Inside a hub sit two sealed 6206 bearings, and something has to hold their inner rings apart. The same hub serves two rear wheels and a steering head, so we need three per machine and 300 a year.

Measured from the inner face of the first bearing, the second bearing's face is at 60. The hub's bore between them is 54. The inner rings have a 30 bore and are 40.4 across at the shoulder; nothing may touch the seals or outer rings. A 30 mm shaft is pushed through once both bearings are in, when nobody can see or reach inside. An end bolt then clamps rings and spacer with up to 40 kN. The hub and the shaft turn relative to each other.

The spacer is a sleeve exactly 60 long, so that the end bolt clamps the inner rings without loading the balls. I turn it from S235: one end, the bore and the outside in one chucking, then the other end. It is zinc plated.

Its ends are 38 across, inside the rings' 40.4 shoulders. The contact face from 32 to 38 has 330 mm², so 40 kN presses with 121 MPa, about half the yield strength. The bore is 30.4 for the 30 shaft, with chamfers that lead it in.

A plain sleeve could drop 8 mm in the 54 bore and block the shaft. A collar in the middle, 53.2 across and 20 long, keeps it within 0.4 of the axis, so the shaft finds its way. Once on the shaft, the sleeve can sit at most 0.2 off centre, and the collar still doesn't rub on the hub.

The part in FreeCAD (millimetres):

```python
"""Bearing spacer."""

import FreeCAD as App
import Part
from FreeCAD import Vector

BEARING_SPACER = ((16, 0), (19, 0), (19, 20), (26.6, 20), (26.6, 40), (19, 40), (19, 60), (16, 60), (15.2, 59.2), (15.2, 0.8))  # its collar keeps it within 0.4 of the hub's axis


def outline(corners):
    """The face inside a polygon."""
    points = [Vector(x, 0, z) for x, z in corners]
    return Part.Face(Part.makePolygon(points + points[:1]))


profile = BEARING_SPACER

piece = outline(profile).revolve(Vector(0, 0, 0), Vector(0, 0, 1), 360)

result = piece
Part.show(result)
```
